Behind the rotary handle of a switch, a light field must show at a glance whether the pointer is at I (left) or II (right), with the off sector at the top, 22 degrees to each side, clearly set apart. It lies in a recess of the grey front, 0.5 mm below the front's face, which runs from 46.8 mm left to 80.3 mm right of the handle's axis and from 32.5 mm below to 38.3 mm above it. A collar rises from the recess: 15 mm in radius all round, and 25.3 mm in the upper half. The handle's round skirt, 28 mm in radius, turns 0.5 mm in front of that face and hides what is beneath. The part is placed by hand, indoors, 10,000 times a year.

A flat, light-coloured field needs no more than film: 0.5 mm white polycarbonate, printed in black, cut with a steel-rule die and stuck into the recess. On 0.05 mm of transfer adhesive it stands 0.05 mm proud of the front's face and leaves the skirt 0.45 mm, enough to turn freely.

It is 92.5 x 70.6 mm, with 0.1 mm of play at the left, top and bottom, so the recess's corners place it.

The opening clears the collar by about 0.9 mm or more and follows its upper half in short straight cuts, which are easy to bend into a steel rule. From there it runs out to the top edge, 21 to 22.5 degrees to each side of the top as seen from the axis. The grey front shows through and marks the off sector.

The left and right fields stay joined by a strip 5 mm wide below the collar, mostly hidden under the skirt. One piece is placed once, and the two fields cannot end up askew. The lower edge has a second cut-out, about 10 mm deep.

On blank film nothing would tell I from II, so the sheet is screen-printed before it is cut. An I stands on the left field and a II on the right, 8 mm high and 38 mm from the handle's axis, level with it, where the pointer stops beside them. At O the handle's grip lies across both and hides them, just when someone must choose which way to turn. So each is printed again straight above, 5 mm high and centred 34 mm above the axis. These start at 31.5 mm, and the grip reaches up to 26 mm.

The front's designer is asked for a white O, 5 mm high, printed on the recess's floor in the off sector and centred 34 mm above the axis. With the handle at O, the three read as a row above the grip: I O II.

The model, in build123d:

```python
"""Position plate, seen from the front: x to the right, y up, z outward from the recess's floor.

The handle's axis is at x = -17.5, y = 0.
Printed in black on the front: I at x = -55.5 and II at x = 20.5, each 8 mm high at y = 0 and 5 mm high at y = 34.
"""

from build123d import *

CUT = Mode.SUBTRACT
PITCH = 35
BAYS = [(k - 1.5) * PITCH for k in range(4)]
POLES = BAYS[1:]  # the first, -17.5, is the x of the handle's axis
TOGGLE_X = POLES[0]
AXIS_X = TOGGLE_X
DIAL_X, DIAL_Y, DIAL_T = (-64.2, 28.3), (-32.4, 38.2), 0.5


def symmetric(half):
    return half + [(-x, y, r) for x, y, r in half[::-1]]


def outline(corners):
    """The face inside corners (x, y, radius)."""
    with BuildSketch(mode=Mode.PRIVATE) as face:
        Polygon(*[c[:2] for c in corners], align=None)
        for x, y, radius in corners:
            if radius:
                fillet(face.vertices().sort_by_distance((x, y, 0))[0], radius)
    return face.sketch


def circles(places, d, mode=Mode.ADD):
    with Locations(*places):
        Circle(d / 2, mode=mode)


DIAL_CUT = [(15.8, DIAL_Y[1], 0), (9.5, 25.2, 0), (19, 19, 0), (25.2, 9.2, 0), (26.7, -2.3, 0), (17, -2.3, 0), (17, -17, 12)]
DIAL_OUTLINE = [(DIAL_X[0], DIAL_Y[0], 1), *[(AXIS_X + x, y, r) for x, y, r in symmetric([(-27.7, DIAL_Y[0], 0), (-27.7, -22, 0)])], (DIAL_X[1], DIAL_Y[0], 1),
                (DIAL_X[1], DIAL_Y[1], 1), *[(AXIS_X + x, y, r) for x, y, r in symmetric(DIAL_CUT)], (DIAL_X[0], DIAL_Y[1], 1)]
corners = DIAL_OUTLINE
thickness = DIAL_T
holes = ()
slots = ()
windows = ()

with BuildPart() as blank:
    with BuildSketch():
        add(outline(corners))
        for x, y, d in holes:
            circles([(x, y)], d, CUT)
        for a, b, width in slots:
            SlotCenterPoint((Vector(a) + Vector(b)) / 2, b, width, mode=CUT)
        for window in windows:
            add(outline(window), mode=CUT)
    extrude(amount=thickness)

result = blank.part
```
